A gearmotor in a closed plastic hull loses about 25 W, and roughly half of that must leave downward through this piece into a metal plate in the open air.

Datum: the top face of that plate, which is 2 mm thick and lies against the hull's underside. The motor's axis is level, 25 mm above it. The gearbox is 36 mm across and 37 long; the motor behind it is 37 mm across and 57 long. The piece stands in a window of 34 x 82 mm in the 6 mm belly, long side along the motor, starting 2 mm behind the gearbox's face. A thermal putty pad, 2.5 mm thick when free and 3 W/mK, fills the gap to the motor. Keep all load off the motor. Mud and water reach the window. 600 a year.

Heat has to pass from a round motor to a flat plate, so this is an aluminium block with a flat foot and a hollow top: 30 x 74 x 10 mm, with 2 to 4 mm of play in the window.

The cradle has a 20.2 mm radius about the motor's axis. That leaves 1.7 mm at the motor's widest part and 2.2 mm at the gearbox, so the 2.5 mm putty is squeezed everywhere and metal never touches metal. Over 74 x 27 mm of pad, about 2 mm thick, 12.5 W costs some 4 K.

Under the axis, 4.8 mm of metal remains. The two M3 holes are therefore set 10 mm to either side, where the block is 7.5 mm thick. Screws from below get 6 mm of thread there and end short of the putty.

It is sawn from flat bar, drilled and tapped while its top is flat, and then cut with a ball mill. Anodising protects it from the wet.

The part in CadQuery (millimetres):

```python
"""Motor saddle. It stands on z = 0, and the motor lies along y."""

import cadquery as cq

M3 = 3
SHEET = 6
ROOM = 84  # between belly and deck
MID_Z = 97
FLOOR_Z = MID_Z - ROOM / 2
BELLY_Z = FLOOR_Z - SHEET
WHEELBASE = 167.5  # from the vehicle's middle axle to an end axle; the motor's shaft is an end axle
CENTRE_DROP = 2  # the middle axles lie this much lower than the end ones
TYRE_R = 72
SADDLE_W = 30
SADDLE_H = 10
SADDLE_L = 74
CRADLE_R = 20.2
SADDLE_SCREWS = [(10, 25), (-10, -25)]


def axle_z(x):
    return TYRE_R + (CENTRE_DROP if x else 0)


CRADLE_Z = axle_z(WHEELBASE) - BELLY_Z  # the motor's axis, over the saddle's foot

cradle = (
    cq.Workplane("XZ")
    .center(0, CRADLE_Z)
    .circle(CRADLE_R)
    .extrude(SADDLE_L / 2, both=True)
)

saddle = (
    cq.Workplane("XY")
    .rect(SADDLE_W, SADDLE_L)
    .pushPoints(SADDLE_SCREWS)
    .circle(M3 / 2)
    .extrude(SADDLE_H)
    .cut(cradle)
)

result = saddle
```
